A cable tray is carried above and behind a beam by supports like this, 240 a year. Measure from the beam's back face and mid-height. The beam is 120 mm high and has two M6 threads 40 mm below the middle, 15 mm either side of the support's centre. The tray's flat underside belongs 115 mm above the middle, its centreline 80 mm behind the face, held from above by two M5 screws 15 mm either side. Between them a drive bracket runs past at speed: it sticks out 13 mm behind the face, at heights from 65 to 75 mm, and must never be touched. Allow 35 N on each support.

A plain upright along the beam would be hit by the passing drive bracket. I therefore bend a 60 mm wide strip of 3 mm S235 twice. It lies flat on the beam up to 25 mm above the middle, leans back at 29°, and ends in a level shelf 60 mm deep under the tray. The slope clears the moving corner by 8 mm.

With 35 N at 80 mm the first bend sees 2,800/90 = 31 MPa, so 3 mm is enough. The strip is too thin for M5 threads and a loose nut is hard to hold behind a beam, so the shelf has two 6.4 mm holes for pressed-in nuts. Zinc plating suits the damp air.

CAD program (build123d, mm):

```python
"""Tray bracket. Its leg lies on the beam's back, which is z = 0; it leans out past the drive bracket."""

from build123d import *

BEAM_H = 120
BEAM_D = 80
RAIL_Y = 40
TRAY_Y = 115
TRAY_Z = -160
BRACKET_W = 60
BRACKET_T = 3
BRACKET_PITCH = 30
CLINCH_D = 6.4  # self-clinching nut M5
CLEAR = {3: 3.4, 4: 4.5, 5: 5.5, 6: 6.6, 8: 9, 12: 14}
X, Y, Z = Vector(1, 0, 0), Vector(0, 1, 0), Vector(0, 0, 1)
CUT = Mode.SUBTRACT
ON_BASE = (Align.CENTER, Align.CENTER, Align.MIN)


def at(x=0, y=0, z=0, up=Z, along=None):
    """A place whose z axis is up and whose x axis is along."""
    return Plane((x, y, z), x_dir=along or (Y if abs(up.X) > 0.9 else X - up * up.X), z_dir=up).location


def grid(dx, dy, centre=(0, 0)):
    """The corners of a rectangle, or the ends of a line."""
    return sorted({(centre[0] + i * dx / 2, centre[1] + j * dy / 2) for i in (-1, 1) for j in (-1, 1)})


def both(values):
    return [s * v for v in values for s in (-1, 1)]


def outline(points, radius=0):
    """A polygon; a point's third number is the radius of that corner."""
    with BuildSketch() as sketch:
        with BuildLine():
            Polyline([p[:2] for p in points], close=True)
        make_face()
        for p in points:
            if r := p[2] if len(p) > 2 else radius:
                fillet(sketch.vertices().sort_by_distance((*p[:2], 0))[0], r)
    return sketch.sketch


def strip(points, t):
    """The section of bent sheet: the metal lies left of the line, and the inside radius is one thickness."""
    ways = [(Vector(b) - Vector(a)).normalized() for a, b in zip(points, points[1:])]
    near, far = [], []
    for p, a, b in zip(points, ways[:1] + ways, ways + ways[-1:]):
        q, turn = Vector(p) + Z.cross(a + b) * (t / (1 + a.dot(b))), a.cross(b).Z
        radii = (0, 0) if abs(turn) < 1e-6 else (2 * t, t) if turn > 0 else (t, 2 * t)
        near.append((*p, radii[0]))
        far.append((q.X, q.Y, radii[1]))
    return outline(near + far[::-1])


def prism(sketch, start, end, plane=Plane.XY, mode=Mode.ADD):
    extrude(plane.offset(start) * sketch, end - start, dir=plane.z_dir, mode=mode)


def rods(points, d, length, way=Z, mode=Mode.ADD):
    with Locations(*[at(*p, up=way) for p in points]):
        Cylinder(d / 2, length, align=ON_BASE, mode=mode)


def holes(points, d, depth, way=Z):
    rods(points, d, depth, way, CUT)


shelf = TRAY_Z + BEAM_D
with BuildPart() as bracket:
    prism(strip([(0, 2 - BEAM_H / 2), (0, 25), (shelf + 30, TRAY_Y), (shelf - 30, TRAY_Y)], BRACKET_T), -BRACKET_W / 2, BRACKET_W / 2, Plane.ZY)
    holes(grid(BRACKET_PITCH, 0, (0, -RAIL_Y)), CLEAR[6], BRACKET_T, -Z)
    holes([(x, TRAY_Y, shelf) for x in both([BRACKET_PITCH / 2])], CLINCH_D, BRACKET_T, -Y)

result = bracket.part
```
